The hull is the bumper and body of a toy quadcopter, and must be soft, light and no larger than 330 x 330 mm in plan. From the middle of the rotors, with the floor at z = 0, it surrounds four propellers that sweep 133 mm at (±81, ±81) between z = 56 and 65; clears arms on the diagonals whose tops lie at z = 41.5; is glued with hot melt onto four 14 mm pads at (±46, 0) and (0, ±32), z = 54; and lets a 38 x 35 mm board with plugs up to z = 60 through its middle, with leads rising at (32, 5) and (-24, 7). A thin cover, a teardrop up to 50 mm wide from x = -84 to 106, fits over it with its lower edge at z = 60. It meets walls in flight, one pad may take 30 N, and 120,000 are needed a year.

Expanded polypropylene recovers after a knock, and fused beads give the whole body in one shot. Rings of 168 mm outside and 148 mm bore reach the 330 mm limit and clear the blades by 7.7 mm. The fuselage cuts into the bores and leaves about 4 mm.

At 150 g/l a solid body would be too heavy, so it is cored from below to 3 mm walls and weighs about 36 g. Each ring keeps a groove with three ties across its exposed half. The walls have draft, mostly 2 degrees, and the mould parts just above the rings' lower edge.

The 3 mm walls are too thin to mould soundly: beads of this density measure about 2 mm, so a wall holds one or two where good filling and fusing take about three. Before the mould is made, walls and deck, which are still 3 mm in the model, must grow to 6 mm, inward and upward from the pads, which fills the rings' grooves. The foam may then be lighter, but not much, as lighter beads are larger: at 100 g/l they measure about 2.3 mm, so 6 mm holds close to three, and the roughly 350 cm³ weigh about 35 g, no more than now.

The deck's underside lies on the pads at z = 54. Collars 1.5 mm deep, with 0.6 mm of play, locate them. A hatch from x = -27 to 34.5 passes the board's plugs and both sets of leads. A rim up to z = 64 gives the cover 4 mm of overlap for tape.

CAD program (build123d, mm):

```python
"""Hull."""

import functools
from math import cos, hypot, radians, sin, tan
from build123d import *

UP = (Align.CENTER, Align.CENTER, Align.MIN)
DOWN = (Align.CENTER, Align.CENTER, Align.MAX)
DRAFT = 1  # ties across the grooves
FOAM_DRAFT = 2
ROTOR = 81
ARM = hypot(ROTOR, ROTOR)
RING_OUT, RING_IN = 84, 74
RIDGE_OUT, RIDGE_IN = 80.3, 77.3
RING_BOTTOM, RING_CREASE, RING_TOP = 42, 55, 63
RING_ROUND = 1.5
HULL_PARTING = RING_BOTTOM + RING_ROUND
DECK_TOP = 57
WEB_EDGE, WEB_R, WEB_HALF, WEB_TOP, WEB_ROUND = 139, 58, 40, 53, 4
NOSE_TIP, NOSE_R, NOSE_ANGLE = 165, 143, 20
BROW_LONG, BROW_TOP, SPINE_X, SPINE_TOP = 15, 54, 92, 59
RIB_X, RIB_Y, RIB_Z, RIB_LONG, RIB_R, RIB_RISE = -143.5, 10, 52, 19, 6, 11
TAIL_EDGE, TAIL_HALF, TAIL_TOP, TAIL_ROUND = 156.5, 50, 54, 3
FIN_PITCH = 27
FIN = ((HULL_PARTING, 145, 15, 5), (52, 145.5, 14, 4.6), (56, 149, 9.5, 3.6), (58, 152, 3.5, 1.4))  # z, centre, half length, half width
FOAM_WALL = 3
CEILING = DECK_TOP - FOAM_WALL
GROOVE_TOP, GROOVE_TIP, GROOVE_TIES = 57.4, 0.9, 3  # ties cross the groove in the exposed half of each ring
NECK_X, NECK_Y = 115, 96  # where the ceiling falls toward nose, tail and side webs
WELL_FRONT, WELL_REAR, WELL_RIM = -79, 101, 64  # under the canopy, which is taped to the rim
HATCH = ((34.5, 10), (18, 18.8), (-18, 18.8), (-27, 10))  # in the deck, for plugs and leads: x, half width
COLLAR_HIGH, COLLAR_PLAY = 1.5, 0.6  # round the pads of the anchors
CANOPY = ((-84, 7, 66), (-65, 12, 77.5), (-46, 18.5, 84.5), (-27, 23.5, 86.5), (-8, 25, 87), (11, 24, 87),
          (30, 21.5, 85.5), (49, 17, 83), (68, 12, 79.5), (87, 10, 74), (106, 9.6, 65.5))
CANOPY_EDGE, CANOPY_WALL, CANOPY_TAPE, CANOPY_LEAN = 60, 0.25, 0.1, 5  # wall and tape
ANCHOR_X = 46
ANCHOR_Y = 32
ANCHOR_D = 14
ANCHORS = ((-ANCHOR_X, 0), (ANCHOR_X, 0), (0, -ANCHOR_Y), (0, ANCHOR_Y))


def slope(angle, run):
    return run * tan(radians(angle))


def corners(sketch, *points):
    """The vertices of a sketch that lie nearest to the points."""
    return [min(sketch.vertices(), key=lambda v: hypot(v.X - x, v.Y - y)) for x, y in points]


def arch(x, half, top, inset=0.0, foot=CANOPY_EDGE):
    """A section of the fuselage, inset from the canopy's outside, with drafted sides down to foot."""
    half, high = half - inset, top - CANOPY_EDGE - 1.1 * inset
    lean = Vector(sin(radians(CANOPY_LEAN)), cos(radians(CANOPY_LEAN)))
    with BuildSketch(Plane.YZ.offset(x)) as section:
        with BuildLine():
            crown = [(half * y, CANOPY_EDGE + high * z) for y, z in ((-1, 0), (-0.71, 0.71), (0, 1), (0.71, 0.71), (1, 0))]
            Spline(*crown, tangents=(lean, (lean.X, -lean.Y)), tangent_scalars=(1, 1))
            base = half + slope(FOAM_DRAFT / 2, CANOPY_EDGE - foot)
            Polyline(crown[-1], *([(base, foot), (-base, foot)] if foot < CANOPY_EDGE else []), crown[0])
        make_face()
    return section.sketch


def ring_profile(bore=False):
    """The ring's section, or the room that it encloses."""
    flare = slope(FOAM_DRAFT, RING_CREASE - HULL_PARTING)
    inner = [(RING_IN + RING_ROUND, RING_BOTTOM), (RING_IN, HULL_PARTING), (RING_IN + flare, RING_CREASE), (RIDGE_IN, RING_TOP)]
    outer = [(RIDGE_OUT, RING_TOP), (RING_OUT - flare, RING_CREASE), (RING_OUT, HULL_PARTING), (RING_OUT - RING_ROUND, RING_BOTTOM)]
    with BuildSketch(Plane.XZ) as profile:
        if bore:
            middle = (RIDGE_IN + RIDGE_OUT) / 2
            Polygon((0, RING_BOTTOM), (middle, RING_BOTTOM), (middle, RING_TOP), (0, RING_TOP), align=None)
        else:
            Polygon(*reversed(inner + outer), align=None)
            fillet(corners(profile.sketch_local, inner[-1], outer[0]), 0.8)
    return profile.sketch


def fuselage_plan(z, inset, rows=CANOPY):
    """The canopy's edge, inset and laid at z."""
    with BuildSketch(Plane.XY.offset(z)) as plan:
        with BuildLine():
            flanks = [Spline(*[(x, side * (half - inset)) for x, half, _ in rows]) for side in (-1, 1)]
            Line(flanks[0] @ 0, flanks[1] @ 0)
            Line(flanks[0] @ 1, flanks[1] @ 1)
        make_face()
    return plan.sketch


def nose_plane(angle):
    """The plane from which the nose is swept about the middle of its arc."""
    return Plane((NOSE_R - NOSE_TIP, 0, 0), (-cos(radians(angle)), sin(radians(angle)), 0), (sin(radians(angle)), cos(radians(angle)), 0))


@functools.cache
def hull_skin():
    with BuildPart() as ring:
        revolve(ring_profile(), Axis.Z)
    with BuildPart() as bore:
        revolve(ring_profile(bore=True), Axis.Z)
    with BuildPart() as side_web:
        with Locations((0, ROTOR, HULL_PARTING)):
            Box(2 * WEB_HALF, RING_IN, WEB_TOP - HULL_PARTING, align=(Align.CENTER, Align.MIN, Align.MIN))
        centre = WEB_EDGE + WEB_R
        with BuildSketch(Plane.XZ.offset(-centre)) as edge:
            brow = (WEB_R + slope(FOAM_DRAFT, WEB_TOP - HULL_PARTING), WEB_TOP - 0.2)
            Polygon((0, RING_BOTTOM), (WEB_R - slope(FOAM_DRAFT, RING_ROUND), RING_BOTTOM), brow, (WEB_R + 12, WEB_TOP + 0.2), (0, WEB_TOP + 5), align=None)
            fillet(corners(edge.sketch_local, brow), WEB_ROUND)
        revolve(axis=Axis((0, centre, 0), (0, 0, 1)), mode=Mode.SUBTRACT)
    with BuildPart() as nose:
        centre = NOSE_R - NOSE_TIP
        with BuildSketch(nose_plane(NOSE_ANGLE)):
            with BuildLine():
                root = SPINE_X + centre
                back = Line((NOSE_R - BROW_LONG, BROW_TOP), (root, SPINE_TOP))
                Spline((NOSE_R, HULL_PARTING), back @ 0, tangents=((-0.1, 1), back % 0))
                Polyline(back @ 1, (root, HULL_PARTING), (NOSE_R, HULL_PARTING))
            make_face()
        revolve(axis=Axis((centre, 0, 0), (0, 0, 1)), revolution_arc=2 * NOSE_ANGLE)
        for side in (-1, 1):
            lie = Plane((RIB_X, side * RIB_Y, RIB_Z), (cos(radians(RIB_RISE)), 0, sin(radians(RIB_RISE))), (0, 1, 0))
            with BuildSketch(lie):
                Ellipse(RIB_LONG, RIB_R)
                split(bisect_by=Plane.XZ, keep=Keep.BOTTOM)
            revolve(axis=Axis(lie.origin, lie.x_dir))
    with BuildPart() as tail:
        with BuildSketch(Plane.XZ) as side_view:
            brow = (TAIL_EDGE - slope(FOAM_DRAFT, TAIL_TOP - HULL_PARTING), TAIL_TOP)
            Polygon((SPINE_X, HULL_PARTING), (TAIL_EDGE, HULL_PARTING), brow, (SPINE_X, SPINE_TOP), align=None)
            fillet(corners(side_view.sketch_local, brow), TAIL_ROUND)
        extrude(amount=TAIL_HALF, both=True)
        for y in (-FIN_PITCH, 0, FIN_PITCH):
            for z, x, long, wide in FIN:
                with BuildSketch(Plane((x, y, z))):
                    Ellipse(long, wide)
            loft()
    with BuildPart() as skin:
        with Locations((0, 0, HULL_PARTING)):
            Box(2 * SPINE_X + 2, 2 * ROTOR + 2, DECK_TOP - HULL_PARTING, align=UP)
        add([side_web.part, mirror(side_web.part, Plane.XZ, mode=Mode.PRIVATE), nose.part, tail.part])
        with GridLocations(2 * ROTOR, 2 * ROTOR, 2, 2):
            add(bore.part, mode=Mode.SUBTRACT)
        for place in GridLocations(2 * ROTOR, 2 * ROTOR, 2, 2).locations:
            add(place * ring.part)
        # the ridges dip where the canopy's skirt crosses them
        loft([fuselage_plan(z, -gap, CANOPY[1:-2]) for z, gap in ((CANOPY_EDGE - 0.2, 0.7), (RING_TOP + 1, 2.5))], mode=Mode.SUBTRACT)
        loft([arch(*row, CANOPY_WALL + CANOPY_TAPE, HULL_PARTING) for row in CANOPY])
    return skin.part


def hull_room():
    """What is cored out of the hull from below."""
    low, middle = RING_BOTTOM - 1, (RING_IN + RING_OUT) / 2
    lean = lambda z: FOAM_WALL + slope(FOAM_DRAFT, z - HULL_PARTING)
    with BuildPart() as groove:
        with BuildSketch(Plane.XZ):
            flank = [(middle - RING_IN - lean(z), z) for z in (low, RING_CREASE - 0.5)] + [(GROOVE_TIP / 2, GROOVE_TOP)]
            Polygon(*[(middle + half, z) for half, z in flank], *[(middle - half, z) for half, z in reversed(flank)], align=None)
        revolve(axis=Axis.Z)
        with BuildSketch(Plane.XY.offset(low)):
            with PolarLocations(middle, GROOVE_TIES, -45, 135):
                Rectangle(RING_OUT - RING_IN, FOAM_WALL)
        extrude(amount=RING_TOP - low, taper=-DRAFT, mode=Mode.SUBTRACT)
    with BuildPart() as grooves:
        with PolarLocations(ARM, 4, 45):
            add(groove.part)
        loft([fuselage_plan(z, -gap) for z, gap in ((CEILING, 2), (RING_TOP, 3))], mode=Mode.SUBTRACT)
    with BuildPart() as webs:
        with BuildSketch(Plane.YZ):
            roof = WEB_TOP - FOAM_WALL - 0.2
            half = [(WEB_EDGE + 12, low), (WEB_EDGE + 12, roof), (NECK_Y + 2, roof), (NECK_Y, CEILING)]
            Polygon(*half, *[(-y, z) for y, z in reversed(half)], align=None)
        extrude(amount=WEB_HALF - 6, both=True)
        with Locations(*[(0, side * (WEB_EDGE + WEB_R), low) for side in (-1, 1)]):
            Cone(WEB_R + lean(low), WEB_R + lean(CEILING) + 0.3, CEILING - low, align=UP, mode=Mode.SUBTRACT)
        with BuildSketch(Plane.XZ):
            roof = TAIL_TOP - FOAM_WALL
            Polygon((-NECK_X + 5, low), (TAIL_EDGE - lean(low), low), (TAIL_EDGE - lean(roof), roof), (NECK_X, CEILING), (-NECK_X + 5, CEILING), align=None)
        extrude(amount=TAIL_HALF - FOAM_WALL, both=True)
        centre = NOSE_R - NOSE_TIP
        with BuildSketch(nose_plane(NOSE_ANGLE - 0.3)):
            with BuildLine():
                back = Line((NOSE_R - BROW_LONG, BROW_TOP - FOAM_WALL), (NECK_X + centre - 10, CEILING + 0.8))
                brow = Spline((NOSE_R - FOAM_WALL, HULL_PARTING - 0.5), back @ 0, tangents=((-0.1, 1), back % 0))
                Polyline(back @ 1, ((back @ 1).X, low), (NOSE_R - FOAM_WALL + 0.2, low), brow @ 0)
            make_face()
        revolve(axis=Axis((centre, 0, 0), (0, 0, 1)), revolution_arc=2 * NOSE_ANGLE - 0.6)
        split(bisect_by=Plane.XY.offset(CEILING), keep=Keep.BOTTOM)
        with GridLocations(2 * ROTOR, 2 * ROTOR, 2, 2):
            Cylinder(middle, RING_TOP, align=UP, mode=Mode.SUBTRACT)
    with BuildPart() as room:
        add([grooves.part, webs.part])
        loft([fuselage_plan(z, lean(z) + 0.1) for z in (low, CEILING)])
    return room.part


def hatch_plan():
    with BuildSketch(Plane.XY.offset(CEILING)) as plan:
        Polygon(*HATCH, *[(x, -y) for x, y in reversed(HATCH)], align=None)
        fillet(plan.vertices(), 3)
    return plan.sketch


top = max(row[2] for row in CANOPY) + 1
with BuildPart() as span:
    with BuildSketch(Plane.XZ):
        run = slope(FOAM_DRAFT, top - DECK_TOP)
        Polygon((WELL_FRONT, DECK_TOP), (WELL_REAR, DECK_TOP), (WELL_REAR + run, top), (WELL_FRONT - run, top), align=None)
    extrude(amount=TAIL_HALF, both=True)
with BuildPart() as well:
    inset = FOAM_WALL + CANOPY_WALL + CANOPY_TAPE
    loft([fuselage_plan(z, inset + slope(FOAM_DRAFT, CANOPY_EDGE - z)) for z in (DECK_TOP - 1, WELL_RIM + 1)])
    with Locations((0, 0, WELL_RIM)):
        Box(2 * NECK_X, 2 * WEB_HALF, top - WELL_RIM, align=UP)
    add(span.part, mode=Mode.INTERSECT)
with BuildPart() as hull:
    add(hull_skin())
    add(hull_room(), mode=Mode.SUBTRACT)
    add(well.part, mode=Mode.SUBTRACT)
    extrude(hatch_plan(), FOAM_WALL, taper=-FOAM_DRAFT, mode=Mode.SUBTRACT)
    pocket = ANCHOR_D / 2 + COLLAR_PLAY
    with Locations(*[(x, y, CEILING) for x, y in ANCHORS]):
        Cone(pocket + FOAM_WALL, pocket + FOAM_WALL + 0.2, COLLAR_HIGH, align=DOWN)
        Cone(pocket + 0.5, pocket, COLLAR_HIGH, align=DOWN, mode=Mode.SUBTRACT)

result = hull.part
```
